The base holds a 218 kg welding arm on the floor and lets it turn about an upright axis; measured from the floor and that axis, four M16 bolts stand on a 300 mm square, and the arm's gear unit seats at 120 mm height with a Ø150 spigot and nine M10 threads and a Ø6 dowel on Ø118, and drops its old grease 62 mm left of the axis, while its body and mounting sweep Ø232 above that and a Ø338 turntable runs from 228 mm up. Cables of 18 and 12 mm enter from a 240 × 180 mm box seated 182 mm behind the axis and centred 106 mm up on four M6 studs at 186 × 150 mm, loop at 56 mm radius below the gear unit and rise through its centre, past a Ø74 flange. A Ø320 cover, on twelve M5 screws on Ø305, shuts their room from below. It bears 1,200 N·m of tilt, 1,225 N·m of twist and, on a Ø20 stop pin 209 mm behind the axis and seated 222 mm up, a 30 kN blow, in welding dust, and 400 are needed a year.

The stop pin decides the material: its lug must stay whole while the pin takes 30 kN, so the base is of ductile iron. Sand casting suits 400 a year and gives the hollow shape in one piece.

A drum, Ø340 at the foot and bored Ø318, surrounds the turning gear unit and its mounting with 43 mm to spare. It ends at 226 mm, 2 mm under the turntable. A 12 mm deck with four 8 mm ribs carries a 23 mm thick pedestal for the gear unit, bolted from below. The pedestal's Ø90 bore clears the Ø74 flange, and the room under the deck takes the cable loops.

The foot is 354 mm square and 18 mm thick. Tilt pulls each of two anchors with 1,200 / (2 × 0.3) = 2 kN. The underside is relieved by 4 mm, so that the foot stands on its corners. The stop's lug is 23 mm deep and leaves 28 mm of iron on either side of the pin, where the blow comes.

The model, in build123d:

```python
"""Base."""

import math
from functools import cache
from typing import NamedTuple
from build123d import *

def top(z, x=0, y=0):
    return Plane((x, y, z), (1, 0, 0), (0, 0, 1))


def under(z, x=0, y=0):
    return Plane((x, y, z), (1, 0, 0), (0, 0, -1))


def near(y, x=0, z=0):
    return Plane((x, y, z), (1, 0, 0), (0, -1, 0))


def far(y, x=0, z=0):
    return Plane((x, y, z), (1, 0, 0), (0, 1, 0))


def back(x, y=0, z=0):
    return Plane((x, y, z), (0, 1, 0), (-1, 0, 0))


def polar(pcd, angles):
    return [(pcd / 2 * math.cos(math.radians(a)), pcd / 2 * math.sin(math.radians(a))) for a in angles]


def circle_of(pcd, count, start=0):
    return polar(pcd, [start + 360 * k / count for k in range(count)])


def corners(length, width):
    return [(-length / 2, -width / 2), (length / 2, -width / 2), (length / 2, width / 2), (-length / 2, width / 2)]


def mirrored(points):
    """The same places as seen from the face that lies against them."""
    return [(x, -y) for x, y in points]


PITCH = {3: 0.5, 4: 0.7, 5: 0.8, 6: 1, 8: 1.25, 10: 1.5, 12: 1.75, 14: 2, 16: 2}
CLEAR = {3: 3.4, 4: 4.5, 5: 5.5, 6: 6.6, 8: 9, 10: 11, 14: 15.5, 16: 18}
LINK_DOWEL, WRIST_DOWEL = (6, 20), (4, 10)  # one clocks each link to its drive; those that enter a reducer are diamond pins
CENTRE = [(0, 0)]


class Holes(NamedTuple):
    """Like holes in a face. kind: drill (right through), blind (to the drill's point), flat (flat floor), ream, tap (blind) or thread (right through)."""
    face: Plane
    points: list
    d: float
    depth: float
    kind: str = "drill"
    fine: float = 0

    @property
    def pitch(self):
        return self.fine or PITCH[self.d]

    def places(self, above=0, frame=Location()):
        return [frame * self.face.location * Pos(x, y, above) for x, y in self.points]


class Seat(NamedTuple):
    """A round, flat-floored seat with a lead-in chamfer."""
    face: Plane
    d: float
    depth: float
    lead: float = 0.8


class Notches(NamedTuple):
    """Round-ended notches for screws' heads, sunk from a height and open to the edge; each place is (x, y, angle)."""
    z: float
    places: list
    d: float
    depth: float

    @property
    def faces(self):
        return [Plane(Location((x, y, self.z), (0, 0, angle))) for x, y, angle in self.places]


class Slot(NamedTuple):
    """A round-ended slot along x of a face."""
    face: Plane
    length: float
    width: float
    depth: float


def dowel_hole(face, points, dowel):
    """A reamed hole for half of a dowel, with room under its end."""
    return Holes(face, points, dowel[0], dowel[1] / 2 + 1, "ream")


def zero_hole(face, depth=5):
    """At an axis's zero, the two pins of a gauge go into one of these on each side of the joint"""
    return Holes(face, CENTRE, 4, depth, "ream")


class Reducer(NamedTuple):
    """The flange seats on z = 0; the spigot lies below it and the output face above. Grams: case, output, input."""
    name: str
    grams: tuple
    d: float
    flange: float
    body: float
    spigot: float
    nose: float
    output_d: float
    output: float
    pcd: float
    count: int
    screw: int
    output_points: list
    output_screw: int
    dowel_points: list
    centring: float = 0

    @property
    def screws(self):
        return circle_of(self.pcd, self.count, 180 / self.count)

    @property
    def taps(self):
        return Holes(top(self.output), self.output_points, self.output_screw, 2.2 * self.output_screw, "thread")

    @property
    def dowel(self):
        return LINK_DOWEL if self.d > 120 else WRIST_DOWEL

    @property
    def dowel_seat(self):
        return dowel_hole(top(self.output), self.dowel_points, self.dowel)


J1_REDUCER = Reducer("hollow cycloidal reducer 33.39 to 1, 490 N m, with main bearing and seal", (7600, 7800, 1600), 222, 26, 190, 18, 48, 150, 58, 208, 8, 8, circle_of(118, 9, 10), 10, polar(118, [110]))
PIN_SEAT = 20
TRUNK_CLAMP_SCREWS = [(0, -23), (0, 23)]
FOOT, FOOT_HEIGHT, FOOT_CORNER, FOOT_RELIEF, BASE_PARTING = 354, 18, 20, 134, 14
DRUM_FOOT, DRUM_TOP, DRUM_BORE, DRUM_HEIGHT = 340, 332.5, 318, 226
J1_SEAT_Z = 178
PEDESTAL_Z = J1_SEAT_Z - J1_REDUCER.output
PEDESTAL_D, PEDESTAL_BORE, PEDESTAL_UNDER, BASE_DECK = 172, 90, 97, (104, 116)
BASE_GATE_Y = FOOT / 2 - 0.6  # the gate is dressed off flat
NECK_X, NECK_WIDTH, NECK_TOP, NECK_WINDOW = -182, 208, 196, (140, 64)
STOP_X, STOP_Z, STOP_LUG = -209, 222, (76, 76, 23)
BOX_WIDTH = 240
BOX_Z = 106
BOX_SCREWS = corners(186, 150)
ANCHOR_HOLES = Holes(under(0), corners(300, 300), CLEAR[16], FOOT_HEIGHT)
ANCHOR_SPOTS = Holes(top(FOOT_HEIGHT), ANCHOR_HOLES.points, 32, 1, "flat")
PEDESTAL_SEAT = Seat(top(PEDESTAL_Z + 5), J1_REDUCER.output_d, 5)
PEDESTAL_SPOTS = Holes(under(PEDESTAL_UNDER), J1_REDUCER.output_points, 18, 1, "flat")
PEDESTAL_HOLES = Holes(under(PEDESTAL_UNDER + 1), J1_REDUCER.output_points, CLEAR[10], PEDESTAL_Z - PEDESTAL_UNDER - 1)
DECK_HOLES = Holes(top(BASE_DECK[1]), circle_of(270, 8, 22.5), CLEAR[6], BASE_DECK[1] - BASE_DECK[0])  # they hold the casting on the mill and are plugged afterwards
J1_STOP_HOLE = Holes(top(STOP_Z, STOP_X), CENTRE, PIN_SEAT, STOP_LUG[2], "ream")
PEDESTAL_DOWEL = dowel_hole(top(PEDESTAL_Z), mirrored(J1_REDUCER.dowel_points), LINK_DOWEL)
DRAIN_Y, DRAIN_Z, DRAIN_D, DRAIN_SPOKE = 62, 106, 9, 28  # the old grease leaves by the carrier, the pedestal and a spoke to the drum's far side
J1_DRAIN_TAP = Holes(far(DRUM_FOOT / 2 - 1, 0, DRAIN_Z), CENTRE, 10, 11, "tap", 1)
J1_DRAIN_WAYS = [Holes(J1_DRAIN_TAP.face, CENTRE, DRAIN_D, J1_DRAIN_TAP.face.origin.Y - DRAIN_Y, "blind"), Holes(top(PEDESTAL_Z, 0, DRAIN_Y), CENTRE, DRAIN_D - 1, PEDESTAL_Z - DRAIN_Z, "blind")]
WEEP_HOLE = Holes(far(DRUM_FOOT / 2, 30, BASE_DECK[1] + 5), CENTRE, 6, 18)  # what gets in under the turret runs out here
BASE_ZERO = zero_hole(far(DRUM_FOOT / 2, 0, DRUM_HEIGHT - 12), 12)
BOTTOM_FLANGE = (12, 26)
BOTTOM_BORE = 290
BOTTOM_D = 320
BOTTOM_SEAT = Seat(under(0), BOTTOM_D + 2, BOTTOM_FLANGE[0], 0)
BOTTOM_TAPS = Holes(under(BOTTOM_FLANGE[0]), circle_of(305, 12), 5, 9, "tap")
BASE_CLAMP_TAPS = Holes(Plane((-120, 0, BASE_DECK[0]), (-1, 0, 0), (0, 0, -1)), TRUNK_CLAMP_SCREWS, 4, 7.5, "tap")
NECK_TAPS = Holes(back(NECK_X, 0, BOX_Z), BOX_SCREWS, 6, 12, "tap")
EARTH_TAP = Holes(back(NECK_X, -88, 70), CENTRE, 6, 12, "tap")


def rod(d, z0, z1, face=Plane.XY, points=CENTRE, mode=Mode.ADD):
    with BuildSketch(face.offset(z0)) as section:
        with Locations(*points):
            Circle(d / 2)
    extrude(section.sketch, z1 - z0, dir=face.z_dir, mode=mode)


def outline(points, corner=0):
    """A polygon of (x, y) or (x, y, radius); corner rounds those that have no radius of their own."""
    radii = [p[2] if len(p) > 2 else corner for p in points]
    with BuildSketch() as shape:
        with BuildLine():
            Polyline(*[p[:2] for p in points], close=True)
        make_face()
        for point, radius in zip(points, radii):
            if radius:
                fillet(shape.vertices().sort_by_distance((*point[:2], 0))[0], radius)
    return shape.sketch


def prism(sketch, z0, z1, face=Plane.XY, mode=Mode.ADD, taper=0):
    """A sketch extruded from z0 to z1 above a face; taper draws its walls in on the way."""
    start = face.offset(z0)
    way = start if z1 > z0 else start.reverse()
    with BuildPart() as feature:
        with BuildSketch(start) as section:
            add(sketch)
        extrude(section.sketch, abs(z1 - z0), dir=way.z_dir)
        if taper:
            draft(feature.faces().filter_by(way, reverse=True), way, taper)
    add(feature.part, mode=mode)


def pad(length, width, corner, z0, z1, face=Plane.XY, points=CENTRE, mode=Mode.ADD, taper=0):
    with BuildSketch() as section:
        with Locations(*points):
            RectangleRounded(length, width, corner) if corner else Rectangle(length, width)
    prism(section.sketch, z0, z1, face, mode, taper)


def turned(outside, inside=(), face=Plane.XY, mode=Mode.ADD, rounds=0):
    """A body of revolution from its outer and inner profiles, each as (diameter, z); rounds softens the outer corners."""
    inside = inside or [(0, outside[0][1]), (0, outside[-1][1])]
    with BuildSketch(Plane(face.origin, face.x_dir, -face.y_dir)) as section:
        add(outline([(d / 2, z) for d, z in [*outside, *inside[::-1]]]))
        if rounds:
            fillet([v for v in section.vertices() if any(math.dist((v.X, v.Y), (d / 2, z)) < 0.01 for d, z in outside[1:-1])], rounds)
    revolve(section.sketch, Axis(face.origin, face.z_dir), mode=mode)


def machine(*features):
    """Cuts holes, seats, slots and notches. A blind thread is drilled three pitches deeper than it is tapped."""
    for f in features:
        if isinstance(f, Notches):
            for face in f.faces:
                with BuildSketch(face) as notch:
                    SlotCenterPoint((f.d, 0), (0, 0), f.d)
                extrude(notch.sketch, -f.depth, mode=Mode.SUBTRACT)
            continue
        if isinstance(f, Slot):
            with BuildSketch(f.face) as slot:
                SlotOverall(f.length, f.width)
            extrude(slot.sketch, -f.depth, mode=Mode.SUBTRACT)
            continue
        if isinstance(f, Seat):
            mouth = [(f.d + 2 * f.lead, -0.0), (f.d, -f.lead)] if f.lead else [(f.d, 0)]
            turned([*mouth, (f.d, -f.depth)][::-1], face=f.face, mode=Mode.SUBTRACT)
            continue
        rod(f.d, -f.depth, 0, f.face, f.points, Mode.SUBTRACT)
        if f.kind == "blind":
            for place in f.places(-f.depth):
                add(Solid.make_cone(f.d / 2, 0, 0.3 * f.d, Plane(place).reverse()), mode=Mode.SUBTRACT)
        if f.kind == "tap":
            rod(f.d - f.pitch, -f.depth - 3 * f.pitch, -f.depth, f.face, f.points, Mode.SUBTRACT)


def level_edges(part, axis, at):
    return [e for e in part.edges() if all(abs((e @ t).dot(axis.direction) - at) < 0.01 for t in (0, 0.4, 1))]


def blend(casting, radius, where=lambda point: True):
    """Rounds a casting's sharp inside corners, wherever their middles pass a test."""
    sides = {}
    for face in casting.faces():
        for edge in face.edges():
            if where(edge @ 0.5):
                sides.setdefault(edge, []).append(face.normal_at(edge @ 0.5))
    sharp = {edge: normals[0] - normals[1] for edge, normals in sides.items() if len(normals) == 2 and normals[0].dot(normals[1]) < 0.99}
    fillet([edge for edge, across in sharp.items() if casting.part.is_inside(edge @ 0.5 + 0.2 * across.normalized())], radius)


@cache
def base_skin():
    with BuildPart() as skin:
        pad(FOOT, FOOT, FOOT_CORNER, BASE_PARTING, FOOT_HEIGHT)
        fillet(level_edges(skin, Axis.Z, FOOT_HEIGHT), 3.5)
        pad(FOOT, FOOT, FOOT_CORNER, BASE_PARTING, 0, taper=2)
        for size in ((FOOT_RELIEF, FOOT + 20), (FOOT + 20, FOOT_RELIEF)):
            pad(*size, 0, 0, 4, mode=Mode.SUBTRACT, taper=15)
        turned([(DRUM_FOOT + 6, FOOT_HEIGHT - 1), (DRUM_FOOT + 6, FOOT_HEIGHT), (DRUM_FOOT + 2, FOOT_HEIGHT + 1), (DRUM_FOOT, FOOT_HEIGHT + 3), (DRUM_TOP, DRUM_HEIGHT)])
        half, lip = NECK_WIDTH / 2, BOX_WIDTH / 2 + 3
        neck = outline([(NECK_X, -lip), (NECK_X + 5, -lip), (NECK_X + 16, -half), (-100, -half), (-100, half), (NECK_X + 16, half), (NECK_X + 5, lip), (NECK_X, lip)])
        prism(neck, BASE_PARTING, NECK_TOP)
        blend(skin, 5, lambda p: 40 < p.Z < NECK_TOP - 40 and p.X < NECK_X + 20)
        pad(*STOP_LUG[:2], 5, STOP_Z - STOP_LUG[2], STOP_Z, points=[(STOP_X + 15, 0)])
        pad(20, STOP_LUG[1], 0, NECK_TOP - 1, NECK_TOP + 4, points=[(NECK_X + 12, 0)])
    return skin.part


@cache
def base_room():
    with BuildPart() as room:
        under_flange = BOTTOM_FLANGE[0] - 3
        turned([(BOTTOM_D - 4, -5), (BOTTOM_D - 4, under_flange), (BOTTOM_BORE, under_flange), (BOTTOM_BORE, BOTTOM_FLANGE[1]), (DRUM_BORE, BOTTOM_FLANGE[1]),
                (DRUM_BORE, BASE_DECK[0]), (PEDESTAL_D - 8, BASE_DECK[0]), (PEDESTAL_D - 22, PEDESTAL_UNDER), (PEDESTAL_BORE, PEDESTAL_UNDER),
                (PEDESTAL_BORE, PEDESTAL_Z + 5), (PEDESTAL_D, PEDESTAL_Z + 5), (PEDESTAL_D + 6, BASE_DECK[1]), (DRUM_BORE, BASE_DECK[1]), (DRUM_BORE, DRUM_HEIGHT + 5)], rounds=3)
        rib = outline([(76, BASE_DECK[0] + 2), (76, 92), (DRUM_BORE / 2 + 2, 40), (DRUM_BORE / 2 + 2, BASE_DECK[0] + 2)])
        for angle in range(0, 360, 90):
            prism(rib, -4, 4, Plane(Rot(0, 0, angle + 45) * near(0).location), Mode.SUBTRACT)
        rod(DRAIN_SPOKE, PEDESTAL_D / 2 - 8, DRUM_BORE / 2 + 2, far(0, 0, DRAIN_Z), mode=Mode.SUBTRACT)
        pad(*NECK_WINDOW, 12, -50, 5, back(NECK_X, 0, 66))
        pad(*NECK_WINDOW, 12, -12, 5, back(NECK_X, 0, 150))
    return room.part


with BuildPart() as base:
    add(base_skin())
    add(base_room(), mode=Mode.SUBTRACT)
    pad(FOOT, 4, 0, 0, FOOT_HEIGHT, points=[(0, BASE_GATE_Y + 2)], mode=Mode.SUBTRACT)
    machine(ANCHOR_HOLES, ANCHOR_SPOTS, PEDESTAL_SEAT, PEDESTAL_SPOTS, PEDESTAL_HOLES, PEDESTAL_DOWEL, DECK_HOLES, J1_STOP_HOLE, NECK_TAPS, EARTH_TAP)
    machine(BOTTOM_SEAT, BOTTOM_TAPS, BASE_CLAMP_TAPS, J1_DRAIN_TAP, *J1_DRAIN_WAYS, WEEP_HOLE, BASE_ZERO)

result = base.part
```
